- One of two side plates of a robot's foot, which also serves as a hand: the side without the motor.
- Datum: the wrist axis, and the foot's middle plane (z = 0).
- Wrist bearing: 37 mm outside, 7 mm wide, from z = 43 to 50. It is bonded in after the plate is fixed.
- The forearm's end, 78 mm round and reaching z = 42, turns ±90° inside the foot.
- A cross bar 98 mm from the axis ties both plates. Its shoulder is at z = 23, with a 14 mm spigot 3 mm long and an M6 thread.
- A rubber sole, 140 x 28 x 4 mm, is glued on 126 mm from the axis, from z = 23 to 51.
- Worst load: 320 N on the sole toward the wrist, possibly at one end of it.
- A flat cover goes on the outside.
- Indoors; 60 a year.

The sole wants a face 28 mm deep, while the turning forearm leaves room only outside z = 42. So the plate is 8 mm thick, from z = 43 to 51, and grows inward to z = 23 only near the sole and the cross bar.

It is milled from 6061-T6 on both sides. With 320 N at the sole's end, 70 mm off centre, the roughly 41 mm wide neck sees 320 × 70 / (8 × 41² / 6) = 10 MPa, and under 20 MPa more if the load sits on the sole's inner edge. That allows two triangular windows in the flare and two slots in the sole block, which leave 3.5 mm walls.

The bearing bore is plain, 37.04 mm, and runs right through, so the bearing can settle where the joint's length puts it before the glue sets. The bar's spigot enters a 3.5 mm deep seat, and its M6 head sinks flush under the cover.

CAD program (build123d, mm):

```python
"""Idler foot cheek."""

from collections import namedtuple
from math import cos, radians, sin
from build123d import *

FOOT_L = 130
CLEAR = {2.5: 2.9, 3: 3.4, 4: 4.5, 5: 5.5, 6: 6.6, 8: 9}
COUNTERBORE = {3: 6.5, 4: 8, 5: 10, 6: 11}
LEAD_IN = 0.5
SLIP = 0.04
EASY = 0.03
Joint = namedtuple("Joint", "name gear ratio flange mount_pcd mount_screw output output_pcd output_screw cup body stator rotor gear_g motor_g rated peak")
SMALL = Joint("Small", 14, 100, 70, 64, 3, 50, 44, 3, 36, 57, 50, 30, 410, 150, 10, 28)
JOINT_SCREWS = 8
PILOT_D = 30
IDLER_BEARING = (25, 37, 7)
FORK = 43
CHEEK_T = 8
CHEEK_OUT = FORK + CHEEK_T
GRIP_X, GRIP_HALF, SOLE_T, SOLE_HALF = 98, 23, 4, 70
BASE_UP = (Align.CENTER, Align.CENTER, Align.MIN)
HANGING = (Align.CENTER, Align.CENTER, Align.MAX)


def level(z):
    return Plane.XY.offset(z)


def along(half):
    """The whole of an outline whose half at positive y is given."""
    return [*half, *[(x, -y) for x, y in reversed(half)]]


def circle_of(pcd, count=JOINT_SCREWS, start=22.5, at=(0, 0)):
    turns = [radians(start + k * 360 / count) for k in range(count)]
    return [(at[0] + pcd / 2 * cos(a), at[1] + pcd / 2 * sin(a)) for a in turns]


def outline(corners, grow=0, radius=0):
    with BuildSketch() as sketch:
        Polygon(*corners, align=None)
        if grow:
            offset(amount=grow, kind=Kind.INTERSECTION)
        if radius:
            fillet(sketch.vertices(), radius)
    return sketch.sketch


def prism(plane, shape, depth, mode=Mode.ADD):
    """Extrudes a sketch from a plane into the piece that is being built."""
    extrude(plane * shape, amount=depth, dir=plane.z_dir, mode=mode)


def rounded(w, h, radius, at=(0, 0), turn=0):
    with BuildSketch() as sketch:
        with Locations(at):
            SlotOverall(w, h, rotation=turn) if radius >= h / 2 else RectangleRounded(w, h, radius, rotation=turn)
    return sketch.sketch


def posts(plane, spots, d, length, mode=Mode.ADD):
    """Round bosses, or holes, from a plane: along its normal, or against it if the length is negative."""
    with Locations(plane), Locations(*spots):
        Cylinder(d / 2, abs(length), align=BASE_UP if length > 0 else HANGING, mode=mode)


def holes(plane, spots, d, depth):
    """Holes into the face that lies in this plane."""
    posts(plane, spots, d, -depth, Mode.SUBTRACT)


def reamed(plane, spots, d, fit, depth):
    """Holes for dowels."""
    holes(plane, spots, d + fit, depth)


def counterbored(plane, spots, d, depth):
    holes(plane, spots, CLEAR[d], depth)
    holes(plane, spots, COUNTERBORE[d], d)


def bore(plane, spots, d, depth):
    """A seat with a lead-in chamfer."""
    holes(plane, spots, d, depth)
    with Locations(plane), Locations(*spots):
        Cone(d / 2, d / 2 + LEAD_IN, LEAD_IN, align=HANGING, mode=Mode.SUBTRACT)


OUTPUT_DOWEL_PCD, OUTPUT_DOWEL_ANGLE = 41, 45


def output_dowel(x=0, turn=0):
    """It clocks a link to the reducer's output."""
    return circle_of(OUTPUT_DOWEL_PCD, 1, OUTPUT_DOWEL_ANGLE + turn, (x, 0))


def underside(z):
    """A face that looks along -Z; sketches on it are (x, -y)."""
    return Plane((0, 0, z), x_dir=(1, 0, 0), z_dir=(0, 0, -1))


def output_face(j, x):
    """A driven cheek sits on the reducer's pilot and is screwed to its flange."""
    bore(underside(FORK), [(x, 0)], PILOT_D + SLIP, CHEEK_T)
    counterbored(level(CHEEK_OUT), circle_of(j.output_pcd, at=(x, 0)), j.output_screw, CHEEK_T)
    reamed(level(CHEEK_OUT), output_dowel(x), 5, EASY, CHEEK_T)


def idler_seat(x):
    """A plain bore: the bearing goes in after the cheek is screwed down, and is bonded where the module's length puts it."""
    bore(level(CHEEK_OUT), [(x, 0)], IDLER_BEARING[1] + SLIP, CHEEK_T)


driven = False

sole = FOOT_L - SOLE_T
with BuildSketch() as plate:
    Circle(37)
    Polygon(*along([(10, 19), (56, 22), (100, SOLE_HALF), (sole, SOLE_HALF)]), align=None)
    fillet([v for v in plate.vertices() if v.X < 60 and v.Y], 8)
    for s in (-1, 1):
        add(outline([(75, s * 33), (101, s * 33), (101, s * 61)], 0, 3.2), mode=Mode.SUBTRACT)
with BuildSketch() as bar:
    Polygon(*along([(GRIP_X - 15, 12), (sole - 22, 24), (sole - 22, SOLE_HALF), (sole, SOLE_HALF)]), align=None)
    fillet([v for v in bar.vertices() if abs(v.Y) < 30], 8)
with BuildPart() as cheek:
    prism(level(FORK), plate.sketch, CHEEK_T)
    prism(level(FORK), bar.sketch, GRIP_HALF - FORK)
    for s in (-1, 1):
        prism(level(GRIP_HALF), rounded(42, 15, 7, (sole - 11, s * 45), 90), FORK - GRIP_HALF, Mode.SUBTRACT)
    bore(underside(GRIP_HALF), [(GRIP_X, 0)], 14 + SLIP, 3.5)
    counterbored(level(CHEEK_OUT), [(GRIP_X, 0)], 6, CHEEK_OUT - GRIP_HALF)
    output_face(SMALL, 0) if driven else idler_seat(0)

result = cheek.part
```
